When the contacts of our 400 V breaker open on a fault of up to 20 kA (30 kA at 240 V), a stack of separate plates must draw in the arc, split it and cool it. Each pole has eight identical plates at 2.9 mm pitch; that is 3.2 million a year.

Sizes are in mm from the chute's edge nearest the mechanism (v 0) and the pole's centre plane:

- Cheeks: two insulating walls, 1 thick, inner faces 16 apart, v 0 to 16.5. For each plate, each cheek has two windows 3.2 × 1.4, centred at v 3.5 and 11.5. The plates must hold the cheeks together.
- Contact arm: 4 thick, swings through the stack on the centre plane and reaches v 10.8.
- Vent baffle: face at v 16.5. Gas has to get from between the plates to its slots.
- Bay: 20.4 wide.

Steel is needed here because it is magnetic: an arc beside a notched steel plate is pulled toward the notch's closed end. The plate is 1.2 mm DC01, which leaves 1.7 mm between plates for the arc to be split and cooled.

The notch is 9 mm wide at the mouth and 6.4 mm near its end. It lets the arm through with about 1.3 mm at each side where the arm reaches furthest, and goes on past it, so the arc can leave the arm and run inward.

The body is 16 mm wide and 15 mm long. It stops 1.5 mm short of the baffle, so gas from every gap can spread to the slots.

Two tabs on each side, 3 mm wide, pass through the cheeks' windows. Staking spreads their ends to 4 mm, wider than the windows, which ties the chute together without screws. At 3.2 million a year, a flat stamping is the obvious choice; it is zinc-plated.

The model, in build123d:

```python
"""Arc plate. Its tabs are spread outside the cheeks; as a blank, they are still tapered.

x is 0 on the pole's centre plane; y is v + 26, so the chute's edge (v 0) lies at y 26.
"""

from build123d import *

TIP_U = 32
CHUTE_U = (26, 42.5)
CHUTE_X = 8
CHEEK_T = 1
GAS_WAY = 1.5
PLATE_T = 1.2
TAB_U = (29.5, 37.5)
TAB_W = 3


def outline(*corners):
    """A face through corners (a, b) or (a, b, radius)."""
    with BuildSketch() as sketch:
        Polygon(*[corner[:2] for corner in corners], align=None)
        for corner in corners:
            if corner[2:]:
                fillet(sketch.vertices().sort_by_distance((*corner[:2], 0))[0], corner[2])
    return sketch.sketch


def mirrored(*corners):
    """Corners of the right half, and those of the left half after them."""
    return [*corners, *[(-a, *rest) for a, *rest in reversed(corners) if a]]


blank = False

u0, u1, neck, spread, head = CHUTE_U[0], CHUTE_U[1] - GAS_WAY, CHUTE_X + CHEEK_T, 4 / 3, 0.5
half = [(CHUTE_X, TAB_W / 2), (neck, TAB_W / 2), (neck + 0.75, TAB_W / 2 - 0.3)] if blank else [(CHUTE_X, TAB_W / 2), (neck, TAB_W / 2), (neck, TAB_W / 2 * spread), (neck + head, TAB_W / 2 * spread)]
tabs = [(x, u + end * offset) for u in TAB_U for end in (-1, 1) for x, offset in half[::-end]]
with BuildPart() as part:
    extrude(outline(*mirrored((0, u1 - 1.6, 2), (3.2, TIP_U + 5.5, 2), (4.5, u0, 0.6), (CHUTE_X, u0, 0.6), *tabs, (CHUTE_X, u1, 0.6))), PLATE_T, dir=(0, 0, 1))

result = part.part
```
